Under the centre plate of a vacuum jig there is a shallow room, closed below by a 50 mm spigot. It has to pump out through the middle of the plate. Please design the bush that lines this vent.

Take the plate's top face as datum. The plate is 3 thick with a 7 mm reamed hole on the axis. A 3 mm rod crosses the axis overhead, its underside 5.5 above the plate. Below the plate only 0.5 mm is free above the spigot. Film flakes collect on the plate and mustn't be swept into the vent, so its mouth should be at least 4 above the surface. The opening should be 3 mm or more. The bush is fixed for good and carries no load beyond handling. It sees 1e-7 mbar and an alkaline wash. Quantity: 20 a year.

A round part with a bore and one shoulder is a short turning job, in 304 so that it welds to a plate of the same steel.

The collar is 9 across and 5 high. That lifts the mouth above loose flakes and still passes 0.5 under the rod. The bore is 4 all the way through. The rod crosses over it, but the 0.5 gap and the open sides leave a path for the gas.

The spigot is 6.95 for the 7 mm hole and 3 long, so it ends flush with the plate's underside. A 0.4 chamfer there makes a groove for two weld stitches, which must stay under 0.5 high. Stitches leave the fit open between them, so it traps no air. The top rim has the same chamfer.

The model, in CadQuery:

```python
"""Centre bush."""

import cadquery as cq

EDGE = 0.4
CENTRE_T = 3
BUSH_D, BUSH_H = 9, 5
BUSH_SEAT, BUSH_PLAY, BUSH_BORE = 7, 0.05, 4  # the bore vents the room over the spigot

bush = (
    cq.Workplane("XY")
    .circle(BUSH_D / 2)
    .extrude(BUSH_H)
    .faces("<Z")
    .workplane()
    .circle((BUSH_SEAT - BUSH_PLAY) / 2)
    .extrude(CENTRE_T)
    .faces("<Z or >Z")
    .edges()
    .chamfer(EDGE)
    .faces(">Z")
    .workplane()
    .hole(BUSH_BORE)
)

result = bush
```
